In a robot's elbow, the thin steel cup of a strain wave gear is screwed to an output hub. The hub also carries the inner ring of a crossed roller bearing. One piece between cup and hub has to seat the cup and hold that ring. Heights are along the joint's axis.

- Cup: boss Ø40, bore 20, end face at 22.0 mm, eight M6 on Ø30.
- Hub: end face at 24.8 mm, with a Ø20 spigot that passes on into the cup.
- Bearing ring: end face at 25.0 mm, from Ø50 to Ø63.7. The outer ring beyond turns against it. A shim chosen at assembly fills the gap and nips the ring by 0.03 mm.
- Torque: 167 N m peak, by friction.
- Greased, enclosed; 500 a year.

The space between cup and hub makes this a disc 24.8 − 22.0 = 2.8 mm thick. Its faces matter more than its outline. Any wedge tilts the cup, and the bearing's nip is only 0.03 mm, so I have it ground flat and parallel on both sides after laser cutting and drilling.

Friction at radius 15 mm must carry 167 N m, which takes 167 / (0.15 × 0.015) = 74 kN of clamping. Over the boss area left between the holes, about 660 mm², that is 112 MPa. C45 bears it and grinds well.

The outside is Ø60. It reaches 5 mm over the inner ring's face and stays clear of the outer ring. The bore of 20.2 slips over the spigot, and the eight holes are Ø6.6 for the M6 screws.

CAD program (OpenSCAD, mm):

```openscad
// Medium race clamp. z = 0 is its face on the cup, at the height of 22.0 mm; z rises toward the hub.

$fn = 96;

clear = 6.6;  // clearance hole for M6
cup = 22;
bore = 20;
boss_pcd = 30;
boss_n = 8;
bearing_z = 25;
seal_d = 60;
shim_room = 0.2;

thick = bearing_z - shim_room - cup;
eps = 0.01;


// Places its children on a bolt circle, the first on x.
module ring_of(pcd, count) {
    for (k = [0 : count - 1])
        rotate(360 * k / count)
            translate([pcd / 2, 0, 0])
                children();
}


// Ground on both faces, it seats the flexspline on the hub and presses the bearing's inner ring through a shim.
module race_clamp() {
    difference() {
        cylinder(d = seal_d, h = thick);
        translate([0, 0, -eps])
            cylinder(d = bore + 0.2, h = thick + 2 * eps);
        // screws
        ring_of(boss_pcd, boss_n)
            translate([0, 0, -eps])
                cylinder(d = clear, h = thick + 2 * eps);
    }
}


race_clamp();
```
